- Insulates the copper from the steel in one slot of a motor stator, and takes the rub of the wire during winding.
- Slot, measured as radius from the shaft axis: mouth 2.5 wide at 21.6; width 5.9 at 22.6, growing between straight flanks to 12.8 at the floor, 35.5. Floor corners have a 1 mm radius.
- Length: 40 mm of steel, plus a 2.5 mm plastic insulator with the same slot at each end.
- A wedge, 5.2 wide, lies across the slot from radius 22.8 and must not touch steel.
- The winding needle enters by the mouth.
- 325 V DC link; the winding trips at 130 °C and is impregnated with resin.
- 3,600 a year.

Every tenth of a millimetre here is taken from the copper, so the liner is thin film and not a moulding: PET faced with aramid paper, 0.25 mm thick in all. It is cut by laser and folded hot over a form, which needs no mould.

The film covers the floor and both flanks, then turns in under the two tooth tips. Those lips put film between the wedge and the steel, and they stop the wire from touching the tips. Each lip ends 0.2 mm short of the mouth's edge, so the needle does not catch it.

The bends follow the slot: 1 mm radius at the floor and 0.6 mm at the lips. At the wedge the lined slot is still about 5.5 mm wide, so a 5.2 mm wedge slides in.

The liner is 45 mm long. It runs through both end insulators, so no steel edge lies at its ends.

The model, in build123d:

```python
"""Slot liner. Lines floor and flanks, and turns in under both tooth tips."""

import math
from build123d import *

TEETH = 12
LAMINATIONS = 80
LAMINATION_T = 0.5
STACK_L = LAMINATIONS * LAMINATION_T
STATOR_BORE = 41
TOOTH_W, TIP_R, TIP_ROOT, SLOT_FLOOR, SLOT_MOUTH, SLOT_R = 6, 21.6, 22.6, 35.5, 2.5, 1
CAP_T = 2.5
LINER_T = 0.25
LINER_LIP_R = 0.6
LINER_SHORT = 0.2
WOUND_L = STACK_L + 2 * CAP_T
HALF_PITCH = math.radians(180 / TEETH)


def tooth_side(radius):
    """Point on a tooth's flank, so far out along the tooth, for the slot that lies on +x."""
    return (radius * math.cos(HALF_PITCH) + TOOTH_W / 2 * math.sin(HALF_PITCH), radius * math.sin(HALF_PITCH) - TOOTH_W / 2 * math.cos(HALF_PITCH))


SLOT_CORNER = tooth_side((SLOT_FLOOR - TOOTH_W / 2 * math.sin(HALF_PITCH)) / math.cos(HALF_PITCH))
SLOT_SIDE = [(STATOR_BORE / 2 - 1, SLOT_MOUTH / 2), (TIP_R, SLOT_MOUTH / 2), tooth_side(TIP_ROOT), SLOT_CORNER]
LINER_SIDE = [tuple(Vector(SLOT_SIDE[1]) + (Vector(SLOT_SIDE[2]) - Vector(SLOT_SIDE[1])).normalized() * LINER_SHORT)[:2], *SLOT_SIDE[2:]]

with BuildPart() as liner:
    with BuildSketch():
        with BuildLine() as back:
            Polyline(*[(x, -y) for x, y in LINER_SIDE], *LINER_SIDE[::-1])
            fillet(back.vertices().group_by(Axis.X)[-1], SLOT_R)
            fillet(back.vertices().group_by(Axis.X)[1], LINER_LIP_R)
            offset(amount=LINER_T, side=Side.LEFT)
        make_face()
    extrude(amount=WOUND_L)

result = liner.part
```
